This is one end wall of a blower's flight case. Coordinates are from the case's centre line and underside.

It fits between side walls 448 mm apart, from 11 up to 599, behind 2 mm aluminium angles. The 4.8 mm rivets grip 10 to 12 mm, at:

- posts: x −215, y 85, 205, 345, 475; x +215, each 12 higher
- sill: ±145, 20
- corners: ±188, 47
- braces: ±188, 513 and 547
- handle, 190 × 78 mm: ±84, 377 and 433

A 45 mm hose fitting passes through at (147, 487), with three M5 screws on a 33 mm radius, one straight above. Two M20 cable glands go at (0, 78) and (0, 118). Add some push-in air vents with a 32 mm body where there is room. The handle lifts 400 N. It should damp noise. Sixty a year.

Plywood 9 mm thick makes 11 mm with the angle, in the middle of the rivets' grip. It also damps noise better than thin sheet metal, and spreads the handle's 400 N over four rivets at 100 N of shear each.

The handle also pulls. When it lifts, its bar stands 67 mm out from the wall and tips the plate about its upper edge, 67 mm above the lower rivets. Those two share 400 × 67 / 67 = 400 N, so each takes 200 N of pull. The rivets bear that, but their 7 mm tails press on only 20 mm² of wood, at 10 N/mm², and can sink in. So the lower two each need a large M5 washer behind the board, 15 mm across and 1.2 mm thick, which brings the pressure down to 1.3 N/mm². That makes 12.2 mm to grip, so these two are longer rivets, for 12 to 15 mm.

The board is 448 × 588 mm, so it fills the gap between the walls and the angles hide its edges. The twenty rivet holes are 4.9 mm. The hose fitting gets a 45.5 mm hole with three of 5.5 mm round it, and the glands get 20.5 mm.

I place six vents on three columns 147 mm apart, at heights of 487, 275 and 197 mm. There they clear the handle's plate, the hose and the glands.

All of this is flat work, so a router cuts outline and holes in one clamping, and the holes keep their places to each other. Black paint then seals the wood against damp.

The part in build123d (millimetres):

```python
"""Hose end panel."""

import math
from build123d import *

HOSE_BORE = 45
GLAND_M = 20
CASE_L = 960
CASE_W = 470
CASE_H = 610
PLY = 9
ANGLE_T = 2
RIVET_HOLE = 4.9
RIVET_IN = 20
POST_ROWS = (85, 205, 345, 475)
POST_STAGGER = 12
RIVET_PITCH = 220
CORNER_W = 60
CORNER_RIVET = 47
BRACE_Y = 530
BRACE_PITCH = 34
LATCH_X = 292
LATCH_RIVETS = (500, 514)
GRIP_Y = 405
GRIP_RIVETS = (168, 56)
VENT_HOLE = 32
PORT_PITCH = 147
PORT_ROWS = (487, 275, 197)
CASE_GLANDS = [(0, 118), (0, 78)]
BULKHEAD_M = 5
BULKHEAD_BOLT_R = 33
WALL_Y = ANGLE_T + PLY
WALL_H = CASE_H - 2 * WALL_Y
CLEAR = {4: 4.5, 5: 5.5, 6: 6.6, 8: 9, 10: 11, 12: 13.5, 16: 17.5}


def grid(x, y):
    """The corners of a rectangle about the origin."""
    return [(i * x / 2, j * y / 2) for i in (-1, 1) for j in (-1, 1)]


def polar(r, angle):
    return (r * math.cos(math.radians(angle)), r * math.sin(math.radians(angle)))


def ring(r, count, start=0):
    return [polar(r, start + 360 * k / count) for k in range(count)]


def row(length, pitch):
    """Places about the middle of a length, as near the pitch as it allows."""
    gaps = max(round(length / pitch), 1)
    return [length * (k / gaps - 0.5) for k in range(gaps + 1)]


HOSE_PORT = (PORT_PITCH, PORT_ROWS[0])


def wall_rivets(half):
    """Rivets in a wall of that half width, by what they hold."""
    return dict(
        post=[(RIVET_IN - half, y) for y in POST_ROWS] + [(half - RIVET_IN, y + POST_STAGGER) for y in POST_ROWS],
        sill=[(x, RIVET_IN) for x in row(2 * half - 3 * CORNER_W, RIVET_PITCH)],
        corner=[(side * (half - CORNER_RIVET), CORNER_RIVET) for side in (-1, 1)],
        brace=[(x, BRACE_Y + y) for x, y in grid(2 * (half - CORNER_RIVET), BRACE_PITCH)],
        latch=[(side * LATCH_X, y) for side in (-1, 1) for y in LATCH_RIVETS if half == CASE_L / 2],
        handle=[(x, GRIP_Y + y) for x, y in grid(*GRIP_RIVETS) if half == CASE_W / 2],
    )


VENTS = [(x * PORT_PITCH, PORT_ROWS[r]) for r, places in enumerate([(-1, 0), (-1, 0, 1), (1,)]) for x in places]
BULKHEAD_BOLTS = ring(BULKHEAD_BOLT_R, 3, -30)
END_PANEL_W, GLAND_HOLE = CASE_W - 2 * WALL_Y, GLAND_M + 0.5


def bulkhead_holes(port):
    return {HOSE_BORE + 0.5: [port], CLEAR[BULKHEAD_M]: [(port[0] + x, port[1] + y) for x, y in BULKHEAD_BOLTS]}


w = END_PANEL_W
h = WALL_H
middle = CASE_H / 2
holes = {
        RIVET_HOLE: sum(wall_rivets(CASE_W / 2).values(), []), VENT_HOLE: VENTS, GLAND_HOLE: CASE_GLANDS, **bulkhead_holes(HOSE_PORT)}

with BuildPart() as board:
    with BuildSketch():
        with Locations((0, middle)):
            Rectangle(w, h)
        for d, places in holes.items():
            with Locations(*places):
                Circle(d / 2, mode=Mode.SUBTRACT)
    extrude(amount=PLY)

result = board.part
```
